Background: the first gear of a servo's reduction, fixed on the motor shaft.

Heights are from the motor's front face.
- Shaft 1 mm in diameter, ending at 2.6 mm. A straight knurl, 1.02 mm over its crests, runs from 1.3 to 2.3 mm.
- The motor's nose, 3.6 mm across, ends at 0.8 mm.
- Mating wheel: 39 teeth, module 0.3, 20 degrees, profile shift −0.5, unhardened stainless steel, between 1.7 and 2.5 mm, at a centre distance of 7.05 mm.
- The pinion turns inside a 3.62 mm bore.
- Up to 20,200 rpm at 7.4 V, and 7.7 mN m at stall, in both directions, greased.
- It must go on without a key or adhesive, with the shaft's far end supported.
- 3,000 a year.

The centre distance fixes the tooth count: 2 x 7.05 / 0.3 − 39 = 8. So few teeth would be badly undercut, so I shift the profile by +0.5 module, which removes nearly all of it and matches the wheel. The tips are turned down by 0.1 module to keep a land. The gear is then 3.24 mm across, 0.19 mm clear of the bore round it.

Stall puts 7.7 / 1.2 = 6.4 N on a tooth. Brass carries that, hobs easily and runs well on stainless.

The ring under the teeth is only 0.47 mm thick, and a full press fit would stretch it. The bore therefore has the shaft's own size, 1 mm, and only the knurl's crests bite. A length of 1.5 mm covers the whole knurl and the wheel's face, ends flush with the shaft and stays 0.3 mm off the motor's nose. A 0.2 mm chamfer on the lower end starts it on the shaft.

CAD program (CadQuery, mm):

```python
"""Motor pinion. Its lower end lies on z = 0, which is 1.1 mm above the motor's front face."""

import math
import cadquery as cq

SMALL_LEAD_IN = 0.2
MESH_1 = (0.3, 8, 39, 0.8)
PRESSURE_ANGLE = 20
BACKLASH = 0.01
SHIFT, TOPPING = 0.5, 0.1  # in modules: + on pinions and - on wheels; the pinions' tips are turned down for a land
MOTOR_PINION_L = 1.5  # its bore has the shaft's size: only the knurl's crests bite, so the thin brass ring isn't stretched
MOTOR_SHAFT_D = 1


def polar(r, angle):
    return (r * math.cos(angle), r * math.sin(angle))


def tip_d(module, count, shift):
    return module * (count + 2 + 2 * shift - 2 * TOPPING * (shift > 0))


def teeth(module, count, shift, backlash=BACKLASH):
    """Outline of an involute spur gear with a tooth on +x."""
    pressure = math.radians(PRESSURE_ANGLE)
    pitch_r, tip_r = module * count / 2, tip_d(module, count, shift) / 2
    base_r, root_r = pitch_r * math.cos(pressure), pitch_r + (shift - 1.25) * module
    involute = lambda angle: math.tan(angle) - angle
    thick = module * (math.pi / 2 + 2 * shift * math.tan(pressure)) - backlash
    half = lambda r: thick / (2 * pitch_r) + involute(pressure) - involute(math.acos(min(base_r / r, 1)))
    foot_r = max(base_r, root_r)
    mid_r = foot_r + 0.4 * (tip_r - foot_r)
    step = math.tau / count

    outline = cq.Workplane("XY").moveTo(*polar(root_r, -half(foot_r)))
    for k in range(count):
        turn = k * step
        if foot_r > root_r:
            outline = outline.lineTo(*polar(foot_r, turn - half(foot_r)))
        outline = (
            outline
            .threePointArc(polar(mid_r, turn - half(mid_r)), polar(tip_r, turn - half(tip_r)))
            .threePointArc(polar(tip_r, turn), polar(tip_r, turn + half(tip_r)))
            .threePointArc(polar(mid_r, turn + half(mid_r)), polar(foot_r, turn + half(foot_r)))
        )
        if foot_r > root_r:
            outline = outline.lineTo(*polar(root_r, turn + half(foot_r)))
        outline = outline.threePointArc(
            polar(root_r, turn + step / 2), polar(root_r, turn + step - half(foot_r))
        )
    return outline.close()


pinion = (
    teeth(*MESH_1[:2], SHIFT)
    .extrude(MOTOR_PINION_L)
    .faces(">Z")
    .workplane(origin=(0, 0, MOTOR_PINION_L))
    .hole(MOTOR_SHAFT_D)
)
pinion = (
    pinion.faces("<Z")
    .edges("%CIRCLE")
    .filter(lambda e: abs(2 * e.radius() - MOTOR_SHAFT_D) < 1e-3)
    .chamfer(SMALL_LEAD_IN)
)

result = pinion
```
